Inside the hollow post of an autosampler a nut of 10 mm diameter, 9.4 mm at its chamfered faces, climbs a 6.35 mm screw, and it needs a soft stop at each end of its stroke. Measured up from the bottom of the post's 10.3 mm bore, which is 316 mm long, the nut's lower face must stop at 74 mm and its upper face at 242 mm; the bore ends on a ledge with an 8 mm hole below and on a bearing's fixed ring with a 7 mm bore above. The nut arrives with at most 50 N, and because the post is slit open from 70 mm upward, acid that runs down the bore's wall must not get to the motor; 600 pieces a year cover both ends.

The lower stop is 74 mm long, and the upper one is 316 - 242 = 74 mm, so one piece serves both ends. It is a length of TPU tube, sawn off and turned down at one end. That end faces the nut, so the upper piece goes in the other way up.

At 10.5 mm outside it is 0.2 mm larger than the post's bore and holds itself in place. The nut's force doesn't rely on that grip: the lower piece stands on the ledge and the upper one against the bearing's fixed ring.

The 7.5 mm bore closes to about 7.3 mm when pressed in. That still clears the turning screw by almost 0.5 mm all round, and keeps the end face outside the bearing's 7 mm bore.

The lower piece is also a standpipe, whose rim stands 4 mm above the slit's lower end. A plain tube would fill the bore right up to that rim, so acid on the bore's wall would land on the flat end face and could run inward, down the screw to the motor. The end that faces the nut is therefore turned down to 9 mm outside over its last 3 mm. That leaves a gutter 0.65 mm wide, whose floor lies 1 mm above the slit's lower end, so it drains through the slit. The nut bears on the neck's 19 mm², where a plain end would give it 28 mm², and 50 N makes 2.6 MPa instead of 1.8 MPa.

CAD program (CadQuery, mm):

```python
"""Lift buffer. Gripped in each end of the post, with its neck toward the nut: the lower one is a standpipe round the screw, the upper one shuts the slit under the bearing."""

import cadquery as cq

LIFT_DOWN = 50
SLED_H = 48
SLED_Z = 82
SLED_TOP = SLED_Z + SLED_H
LIFT_NUT_Z = 254
LIFT_BUFFER_D, LIFT_BUFFER_BORE, LIFT_BUFFER_L = 10.5, 7.5, LIFT_NUT_Z - LIFT_DOWN - SLED_TOP
LIFT_BUFFER_NECK_D, LIFT_BUFFER_NECK_L = 9, 3  # leaves a gutter in the post's bore, which drains through the slit

outside = LIFT_BUFFER_D
bore = LIFT_BUFFER_BORE
length = LIFT_BUFFER_L

result = (
    cq.Workplane("XY")
    .circle(outside / 2)
    .extrude(length - LIFT_BUFFER_NECK_L)
    .faces(">Z")
    .workplane()
    .circle(LIFT_BUFFER_NECK_D / 2)
    .extrude(LIFT_BUFFER_NECK_L)
    .faces(">Z")
    .workplane()
    .hole(bore)
)
```
